A diagonal brace stiffens the rear corner of a table frame, and this piece joins its end to a bar. The brace is a closed steel tube, 80 mm high and 25 mm wide, mitred at 45 degrees; counted along the bar from the mitre's tip, its end face covers 35 mm toward the corner, and 22 mm the other way the bar offers two 10 mm holes, 17 mm above and below mid-height, in a 36 mm wide plate flush with its 98 mm high face, which is open for 66 mm between two lips. The brace pushes or pulls with 0.58 kN along its length, so 410 N pulls square off the bar; the welded brace is washed and oven coated, and 1,200 of these pieces are needed a year.

Pulling off the bar is the hard case, because the brace and the two holes lie on opposite sides of the mitre's tip. The 410 N acts about 40 mm from the line of the holes and bends the piece there with 16 N m.

A flat plate of 6 mm S235, 88 mm high, has a section modulus of 528 mm³, so it sees 31 MPa. I leave it whole on that line: two M8 studs are welded to its back, and no bolt holes weaken it.

The plate reaches 42 mm to each side of the tip. That covers the 35 mm mitre with 7 mm over for the weld, and spans the bar's clamping plate on the other side. At 88 mm it stands 4 mm past the tube above and below, and stays within the bar's face.

One 6 mm hole opens into the middle of the tube's mouth. It vents the closed brace in the oven, and later faces the open side of the bar. Laser cutting makes the whole shape.

The model, in FreeCAD:

```python
"""Gusset tab. Welded on a gusset's mitre, whose tip lies at x = 0. Two studs are welded to its back, so its face is plain."""

import math
import FreeCAD as App
import Part
from FreeCAD import Vector

GUSSET_W = 25
GUSSET_TAB_L, GUSSET_TAB_H, GUSSET_TAB_T, GUSSET_TAB_OUT = 84, 88, 6, 42
GUSSET_VENT_D = 6


def plate(length, width, t, corner):
    box = Part.makeBox(length, width, t, Vector(-length / 2, -width / 2, 0))
    corners = [e for e in box.Edges if abs(e.Vertexes[0].Z - e.Vertexes[1].Z) > t / 2]
    return box.makeFillet(corner, corners)


tab = plate(GUSSET_TAB_L, GUSSET_TAB_H, GUSSET_TAB_T, 3)
tab = tab.translated(Vector(GUSSET_TAB_OUT - GUSSET_TAB_L / 2, 0, 0))
vent = Part.makeCylinder(GUSSET_VENT_D / 2, GUSSET_TAB_T + 2, Vector(-GUSSET_W / math.sqrt(2), 0, -1))
tab = tab.cut(vent)  # vents the tube

result = tab
Part.show(result)
```
